- Carries one motor of a quadcopter; must be replaceable on its own.
- Distances run outward from the frame's centre. The motor axis is at 285 mm.
- Motor: four M4 screws from below, heads 7.6 mm across, on a 30 mm circle at 45° to the arm. A 9 mm washer on the motor's axis must pass through from below.
- Frame: flat plates above and below grip the arm out to 71 mm, with M3 bolts at 38 and 61 mm. A centre block, notched to suit the arm's end, backs it up in a crash.
- Three motor leads run along the top under a guard 12.4 mm wide.
- Load: 62 N of lift at full throttle, with no more than 6 mm of flex at the motor.
- 8,000 a year.

Stiffness settles this part. In 7075-T6, a 17 × 8 mm bar held at the outer bolt flexes 62 × 224³ / (3 × 71,000 × 725) = 4.5 mm. At 7 mm thick it would be 6.7 mm, over the limit. Strength is ample: 94 MPa at the outer bolt hole, against about 480 MPa yield.

A flat profile with through holes is routed from sheet in one piece. The 17 mm width gives the lead guard a full seat.

The inner end narrows to a wedge with a 3 mm tip radius, so a blow along the arm spreads over two flanks of the centre block. At the motor the arm swells into lobes that leave about 4.9 mm from each screw's centre to the edge, enough for the whole head. The 11 mm hole on the axis passes the washer. The pad ends 28 mm beyond the axis, with a short cross slot near its tip.

The part in FreeCAD (millimetres):

```python
"""Arm."""

import math
import FreeCAD as App
import Part
from FreeCAD import Vector

DIAGONAL = 570
MOTOR_R = DIAGONAL / 2
M3_HOLE = 3.2
M4_HOLE = 4.2
ARM_T = 8
ARM_W, ARM_ROOT, ARM_SHOULDER, ARM_ROOT_R = 17, 24, 42, 3  # pointed root
ARM_BOLTS = (38, 61)  # along the arm
MOTOR_PAD = [(-21, ARM_W / 2, 8), (-12.5, 16.5, 5), (0, 12.5, 8), (13, 16.5, 5), (28, 4, 3)]  # from the motor's axis: along, across, radius
MOTOR_PCD, SHAFT_ACCESS = 30, 11  # 4 x M4 on a 30 mm circle
TIP_SLOT = (8, 5.5, 22)  # across, along, place beyond the motor's axis


def polar(r, angle):
    return r * math.cos(math.radians(angle)), r * math.sin(math.radians(angle))


MOTOR_HOLES = [polar(MOTOR_PCD / 2, 45 + 90 * k) for k in range(4)]


def outline(corners):
    """A polygon of (x, y, corner radius)."""
    points, arcs = [Vector(x, y, 0) for x, y, _ in corners], []
    for k, (corner, (_, _, radius)) in enumerate(zip(points, corners)):
        back, on = (points[k - 1] - corner).normalize(), (points[(k + 1) % len(points)] - corner).normalize()
        half_angle = back.getAngle(on) / 2
        reach = radius / math.tan(half_angle)
        middle = (back + on).normalize() * (radius / math.sin(half_angle) - radius)
        arcs.append((corner + back * reach, corner + middle, corner + on * reach))
    edges = []
    for k, arc in enumerate(arcs):
        edges.append(Part.LineSegment(arcs[k - 1][2], arc[0]).toShape())
        edges.append(Part.Arc(*arc).toShape())
    return Part.Face(Part.Wire(edges))


def arm_outline():
    half = [(ARM_SHOULDER, ARM_W / 2, 10)] + [(MOTOR_R + s, n, r) for s, n, r in MOTOR_PAD]
    return outline([(ARM_ROOT, 0, ARM_ROOT_R)] + [(s, -n, r) for s, n, r in half] + half[::-1])


def hole(diameter, x, y=0):
    return Part.makeCylinder(diameter / 2, ARM_T + 2, Vector(x, y, -1))


def tip_slot():
    across, along, place = TIP_SLOT
    x, r, h = MOTOR_R + place, along / 2, (across - along) / 2
    a, b, c, d = Vector(x + r, -h, -1), Vector(x + r, h, -1), Vector(x - r, h, -1), Vector(x - r, -h, -1)
    wire = Part.Wire([
        Part.LineSegment(a, b).toShape(),
        Part.Arc(b, Vector(x, h + r, -1), c).toShape(),
        Part.LineSegment(c, d).toShape(),
        Part.Arc(d, Vector(x, -h - r, -1), a).toShape(),
    ])
    return Part.Face(wire).extrude(Vector(0, 0, ARM_T + 2))


arm = arm_outline().extrude(Vector(0, 0, ARM_T))
holes = [hole(M3_HOLE, r) for r in ARM_BOLTS]
holes.append(hole(SHAFT_ACCESS, MOTOR_R))
holes += [hole(M4_HOLE, MOTOR_R + x, y) for x, y in MOTOR_HOLES]
holes.append(tip_slot())

result = arm.cut(holes)
Part.show(result)
```
